A small underwater ROV stands on two skid plates, and this part joins them low at the stern and anchors the tether. The datum is the vehicle's: x forward, y to port from the centre line, in mm.

Requirements:
- Reach between the skids' inner faces at y ±110. Each skid is 10 thick, with a slot 16.3 long by 10.3 high centred on x −180.
- Take 4.2 mm thread-forming screws through the skids at x −160 and −200, at the slot's mid-height.
- Leave free the jet of a thruster that blows straight down at x −185, y 0, from an 80 mm duct.
- Hold a tether clamp by two M4 machine screws at x −201, y −60 and −84. They come out each time the hull is opened.
- Stand the vehicle's own pull on the tether, about 62 N steadily and 79 N at full throttle.
- Work in chlorinated fresh water. Two are needed yearly.

A straight plate would lie across the jet and throw away lift. I cut a bay of 45 mm radius round the jet's axis, open aft, which leaves 5 mm beyond the duct's bore. An 18 mm wide bridge bows round its front and keeps both sides in one piece.

The plate is 10 mm HDPE, routed: it doesn't corrode and just floats. The sheet can be 0.4 over or under, and the slots are only 10.3 high, so tabs that measure over 10.2 must be skimmed to 10 before they go in. Tabs 16 long pass through the skids and take the shear. Two pilots 19 deep in each end receive the screws. Corner reliefs let the shoulders sit flat, and 8 mm fillets ease the corners where the bridge joins.

Threads cut in HDPE would wear out with repeated opening, so the clamp's screws go into brass inserts, 8 long in 5 mm holes. The inner one keeps 12.5 mm of plate between its hole and the bay.

CAD program (FreeCAD, mm):

```python
"""Stern plate."""

import math
import FreeCAD as App
import Part
from FreeCAD import Vector

PILOT = {2.2: 1.7, 2.9: 2.3, 4.2: 3.2}  # for thread-forming screws
INSERTS = {3: (4, 6), 4: (5, 8)}  # brass inserts for the screws that come out at every opening of the hull: hole, length
PAD_R = 56
BRACKET_T = 8
BRACKET_DROP = 9
STERN_X = -180
PLATE, SIDE_Y, DOGBONE = 10, 110, 2.5  # SIDE_Y: the side plates' inner faces
STERN_PLATE_X = (-214, -150)
STERN_TAB = 16
STERN_SCREWS = 20
STERN_BAY, STERN_BRIDGE = 45, 18  # the stern plate bows round the tail thruster's jet: radius and width
TETHER_AT = (-201, -72)
TETHER_SCREWS = 24
HULL_X = -108
CAP_T = 8
TAIL_X = HULL_X - CAP_T / 2 - BRACKET_DROP  # the aft edge of the plate that carries the thruster's bracket
TAIL_THRUSTER_X = TAIL_X - BRACKET_T - PAD_R
Y = Vector(0, 1, 0)


def outline(points):
    """A plate through (x, y)."""
    corners = [Vector(x, y, 0) for x, y in points]
    return Part.Face(Part.makePolygon(corners + corners[:1])).extrude(Vector(0, 0, PLATE))


def bow(r, back):
    """A plate with a round end about the tail thruster and straight sides aft to x = back."""
    a, b = Vector(TAIL_THRUSTER_X, -r, 0), Vector(TAIL_THRUSTER_X, r, 0)
    arc = Part.Arc(a, Vector(TAIL_THRUSTER_X + r, 0, 0), b).toShape()
    sides = Part.makePolygon([b, Vector(back, r, 0), Vector(back, -r, 0), a])
    return Part.Face(Part.Wire([arc, *sides.Edges])).extrude(Vector(0, 0, PLATE))


def holes(d, points):
    return [Part.makeCylinder(d / 2, PLATE + 2, Vector(x, y, -1)) for x, y in points]


def dogbones(points, toward):
    """Reliefs for a round cutter in square inside corners that open toward a point."""
    return holes(2 * DOGBONE, [(x + math.copysign(1.6, toward[0] - x), y + math.copysign(1.6, toward[1] - y)) for x, y in points])


def hole(at, along, d, depth):
    """A drilled hole with its point."""
    shaft = Part.makeCylinder(d / 2, depth + 1, at - along, along)
    point = Part.makeCone(d / 2, 0, 0.3 * d, at + along * depth, along)
    return shaft.fuse(point)


EDGE_DEEP = 19  # pilots in the plates' edges
STERN_EDGE_HOLES = [hole(Vector(STERN_X + dx, s * SIDE_Y, PLATE / 2), Y * -s, PILOT[4.2], EDGE_DEEP) for s in (-1, 1) for dx in (-STERN_SCREWS, STERN_SCREWS)]
TETHER_SEATS = [(TETHER_AT[0], TETHER_AT[1] + s * TETHER_SCREWS / 2) for s in (-1, 1)]


def tab_edge(tab):
    """The corners of a tab that goes through a side plate."""
    return [(tab[0], SIDE_Y), (tab[0], SIDE_Y + PLATE), (tab[1], SIDE_Y + PLATE), (tab[1], SIDE_Y)]


aft, fore = STERN_PLATE_X
tab = (STERN_X - STERN_TAB / 2, STERN_X + STERN_TAB / 2)

port = [(aft, SIDE_Y), *tab_edge(tab), (fore, SIDE_Y)]
plate = outline([*port, *[(x, -y) for x, y in reversed(port)]])
plate = plate.fuse(bow(STERN_BAY + STERN_BRIDGE, aft)).removeSplitter()
plate = plate.cut(bow(STERN_BAY, aft - STERN_BAY)).removeSplitter()

corners = []
for e in plate.Edges:
    c = e.CenterOfMass
    upright = abs(c.z - PLATE / 2) < 1e-4
    if upright and abs(c.y) < SIDE_Y - 1 and min(abs(c.x - aft), abs(c.x - fore)) < 1e-4:
        corners.append(e)
plate = plate.makeFillet(8, corners)

cuts = holes(INSERTS[4][0], TETHER_SEATS) + STERN_EDGE_HOLES
for s in (-1, 1):
    for x, way in zip(tab, (-1, 1)):
        cuts += dogbones([(x, s * SIDE_Y)], (x + way, 2 * s * SIDE_Y))

result = plate.cut(cuts).removeSplitter()
Part.show(result)
```
